A steel disc closes off the inside of a hand blender's bell. This part seals its edge, so that food cannot get behind it. Datum: the top of the disc's edge; up is toward the food.

- Disc: 44 mm across, 0.6 mm thick, rising 12° toward the middle; pressed down to a fixed height.
- Bell, inside: 46 mm across at the datum, narrowing downward at 20.6° to the axis, then a corner of 2.4 mm radius, then a floor that falls 20° toward the middle and lies 3.15 mm below the datum at 20 mm radius.
- Must hold 0.2 bar and leave no ledge for food.
- Food at up to 100 °C; food-contact grade.
- Quantity: 200,000 a year.

Food-grade silicone keeps its spring at 100 °C and moulds easily to a shaped section, which a stock O-ring could not match in this sloping corner.

The ring follows the bell's wall and floor but is drawn 0.3 mm into them, and its bed stands 0.3 mm into the disc's underside. Under the disc, at the 40 mm bore, about 0.6 mm of 3.6 mm is squeezed out, or 17%. Beside the disc's edge it is 0.32 mm of 1.28 mm, or 25%. The open bore gives the rubber room to bulge.

A lip rises round the disc's edge and is moulded 0.15 mm lower than its top, because it does not keep its height: bell and disc squeeze it from 1.3 mm to 1.0 mm wide. Moulded level, it would rise along the disc's 0.6 mm edge by about 0.6 × 0.3 / 1.0 = 0.2 mm, and food would meet a step. Moulded lower, it has 0.45 mm of rubber beside that edge, which the squeeze raises to 0.45 × 1.3 / 1.0 = 0.59 mm, level with the disc. The sum leaves out any rubber that comes up from under the disc, so the fitted height must be checked on the first mouldings. That flat top face is also where the compression mould parts, away from the faces that seal. Holding 0.2 bar remains to be tested.

The part in FreeCAD (millimetres):

```python
"""Disc gasket. As moulded: it cradles the disc's edge, and is squeezed into the corner of the bell."""

from math import cos, hypot, radians, tan
import FreeCAD as App
import Part
from FreeCAD import Vector

HEIGHT = 205
BELL_T = 0.8
BELLY_D, BELLY_DEPTH = 54.5, 19
LEDGE_D, LEDGE_DEPTH, LEDGE_R = 45.5, 31, 3.2  # corner that seats the gasket
FLOOR_SLOPE = 20
DISC_T, DISC_D, DISC_Z = 0.6, 44, HEIGHT - 28
DISC_SLOPE = 12
GASKET_BORE, SQUEEZE = 40, 0.3  # the bed under the disc, and what bell and disc each press it in by
LIP_DROP = 0.15  # the lip's top is moulded this far below the disc's; the squeeze raises it level


def rise(run, angle):
    return run * tan(radians(angle))


bore, lip, bed = GASKET_BORE / 2, DISC_D / 2, SQUEEZE - DISC_T

# The bell's floor and wall, moved in from its outer line by the squeezed thickness
thickness = BELL_T - SQUEEZE
ledge, ledge_z = LEDGE_D / 2, HEIGHT - DISC_Z - LEDGE_DEPTH
wall_lean = (BELLY_D - LEDGE_D) / 2 / (LEDGE_DEPTH - BELLY_DEPTH)
floor_shift = thickness / cos(radians(FLOOR_SLOPE))
wall_shift = thickness * hypot(1, wall_lean)


def floor_z(x):
    return ledge_z + floor_shift + rise(x - ledge, FLOOR_SLOPE)


def wall_x(z):
    return ledge - wall_shift + (z - ledge_z) * wall_lean


# where floor and wall meet
corner = ledge + (wall_lean * floor_shift - wall_shift) / (1 - rise(wall_lean, FLOOR_SLOPE))

profile = Part.makePolygon([
    Vector(bore, 0, floor_z(bore)),
    Vector(corner, 0, floor_z(corner)),
    Vector(wall_x(-LIP_DROP), 0, -LIP_DROP),
    Vector(lip, 0, -LIP_DROP),
    Vector(lip, 0, bed),
    Vector(bore, 0, bed + rise(lip - bore, DISC_SLOPE)),
    Vector(bore, 0, floor_z(bore)),
])
gasket = Part.Face(profile).revolve(Vector(0, 0, 0), Vector(0, 0, 1), 360)

corner_centre = Vector(0, 0, floor_z(corner))
corner_edge = min(gasket.Edges, key=lambda e: e.CenterOfMass.distanceToPoint(corner_centre))
gasket = gasket.makeFillet(LEDGE_R - thickness, [corner_edge])

result = gasket
Part.show(result)
```
